Underside of a left wing, from the rotor boom to the tip; 120 a year.

Datum: root leading edge; x outward, y aft, z up, in mm.

- Leading edge y = 57x/942; chord = 272 - 97x/942. Section: NACA four-digit thickness, 13%, with 3.5% parabolic camber; trailing edge 1.6 thick. The upper skin meets it on the chord plane.
- Boom: 30 across, axis at x 307, z = -2 + 0.056y.
- Wing tip begins at x 942; its spigot reaches 14 inside.
- Ribs bonded inside at x 323, 416, 545, 674 and 800.
- Aileron: from x 418 outward, hinged at y 200 under the upper skin, and must swing 20° each way. Its own underside begins at y 206.5.
- Servo cover: 61 x 62, corners 5, centred at x 485.5, y 142, flush.
- Air pressure at the highest flight load: 700 Pa.
- -10 to 45 °C, sun.

Air pressure sets the wall, since ribs and spar carry the bending. The widest bay between ribs is 129 mm. With 1 mm of PC-ABS the stress there is about 0.0007 × 129² / 2 = 6 MPa, far below the material's strength.

I vacuum form the skin in a hollow tool, so that the airflow side copies the tool, then rout and paint it. Nothing in it is undercut, because it ends at the chord plane. It stops 0.08 mm short of that plane for the glue.

The router makes every edge that meets another piece. The inboard edge follows the boom with at least 0.3 mm of clearance, except at the nose, where the edge as drawn leaves only 0.08 mm. Before the skin is made, that edge must run straight at x 322.3 back to y 25, which gives 0.3 mm there too. The outboard edge stops 0.3 mm before the tip. The servo opening is 61.6 x 62.6 mm, which gives the cover 0.3 mm all round.

The aileron's recess starts at x 417.6 and y 199.6, 0.4 mm outside its nominal lines. Its inner corner has a 1.5 mm radius, which a small cutter can follow and which doesn't start a crack.

The model, in CadQuery:

```python
"""Left outer skin."""

import math
import cadquery as cq

SKIN = 1
HALF_JOINT = 0.08
SEAM = 0.3  # gap round a cover
ROOT, INCIDENCE = (118, 429, 217), 3.2
PANEL, ROOT_CHORD, TIP_CHORD, SWEEP = 942, 272, 175, 57
THICK, CAMBER, EDGE = 0.13, 0.035, 0.8  # parts of the chord; half the trailing edge
AILERON_IN = 418
HINGE_Y = 200
HINGE_GAP = 0.4
SERVO_BAY_AT, SERVO_BAY_SIZE = (485.5, 142), (61, 62)
COVER_R = 5
BOOM_X = 425
BOOM_Z = 215
BOOM_D = 30
BOOM_SPAN = BOOM_X - ROOT[0]
CUT = 80  # height of the cutting tools


def spread(a, b, count, power=1):
    """count + 1 values from a to b; a power over 1 crowds them toward a."""
    return [a + (b - a) * (k / count) ** power for k in range(count + 1)]


def foil(s):
    """Half the thickness of a unit section, at s * s of its chord."""
    return 5 * (0.2969 * s - 0.126 * s ** 2 - 0.3516 * s ** 4 + 0.2843 * s ** 6 - 0.1036 * s ** 8)


def foil_point(s, lead, trail):
    """s runs from 1 at the trailing edge over the top to 0 at the nose, and underneath to -1."""
    chord = trail - lead
    half = chord * THICK * foil(abs(s)) + EDGE * s * s
    return lead + chord * s * s, math.copysign(half, s) + 4 * chord * CAMBER * s * s * (1 - s * s)


def panel_row(span):
    """The leading and the trailing edge."""
    lead = SWEEP * span / PANEL
    return lead, lead + ROOT_CHORD + (TIP_CHORD - ROOT_CHORD) * span / PANEL


def wing_point(span, s, inset=0):
    before, here, after = (foil_point(v, *panel_row(span)) for v in (s - 1e-4, s, s + 1e-4))
    dy, dz = after[0] - before[0], after[1] - before[1]
    length = math.hypot(dy, dz)
    return here[0] + dz / length * inset, here[1] - dy / length * inset


def wing_z(span, y, inset=0):
    """Height of the lower skin."""
    lead, trail = panel_row(span)
    s = math.sqrt(min(max((y - lead) / (trail - lead), 0), 1))
    return wing_point(span, -s)[1] + inset


def wing_half(start, end, inset=0, past=0):
    """What lies below the chord plane; past: it runs on so far beyond that plane."""
    def section(span):
        points = [wing_point(span, -s, inset) for s in spread(0, 1, 18)]
        if past:
            corners = [(points[-1][0] + past / 8, past), (points[0][0] - past / 8, past)]
        else:
            corners = [(panel_row(span)[1], 0)]
        return (
            cq.Workplane("YZ", origin=(span, 0, 0))
            .spline(points, parameters=list(range(len(points))))
            .polyline(corners, includeCurrent=True)
            .close()
            .val()
        )
    return cq.Workplane(obj=cq.Solid.makeLoft([section(start), section(end)], True))


def boom_width(y):
    """Half the width of the cut that the boom needs in the skin."""
    clear = BOOM_D / 2 + SEAM
    tilt = math.radians(INCIDENCE)
    z = ROOT[2] + wing_z(BOOM_SPAN + 8, y, SKIN) * math.cos(tilt) - y * math.sin(tilt)
    return math.sqrt(max(clear ** 2 - max(BOOM_Z - z, 0) ** 2, 0))


def boom_cut():
    """The lower skin is parted by the boom, and follows it."""
    lead, trail = panel_row(BOOM_SPAN)
    half = [(BOOM_D / 2 + SEAM, -10)]
    half += [(boom_width(y - 2) + 0.1, y) for y in spread(lead, trail + 10, 10, 1.6)[1:]]
    points = [(BOOM_SPAN + w, y) for w, y in half] + [(BOOM_SPAN - w, y) for w, y in half[::-1]]
    return cq.Workplane("XY").polyline(points).close().extrude(CUT / 2, both=True)


def bay_cut(at, size):
    return (
        cq.Workplane("XY", origin=(*at, 0))
        .box(size[0] + 2 * SEAM, size[1] + 2 * SEAM, CUT)
        .edges("|Z")
        .fillet(COVER_R + SEAM)
    )


def aileron_cut():
    return (
        cq.Workplane("XY", origin=(AILERON_IN - HINGE_GAP, HINGE_Y - HINGE_GAP, 0))
        .box(PANEL, 100, CUT, centered=(False, False, True))
        .edges("|Z")
        .fillet(1.5)
    )


start, end = BOOM_SPAN, PANEL - SEAM
result = (
    wing_half(start, end)
    .cut(wing_half(start - 1, end + 1, SKIN, 3))
    .cut(cq.Workplane("XY").box(3000, 1000, 2 * HALF_JOINT))
    .cut(boom_cut())
    .cut(bay_cut(SERVO_BAY_AT, SERVO_BAY_SIZE))
    .cut(aileron_cut())
)
```
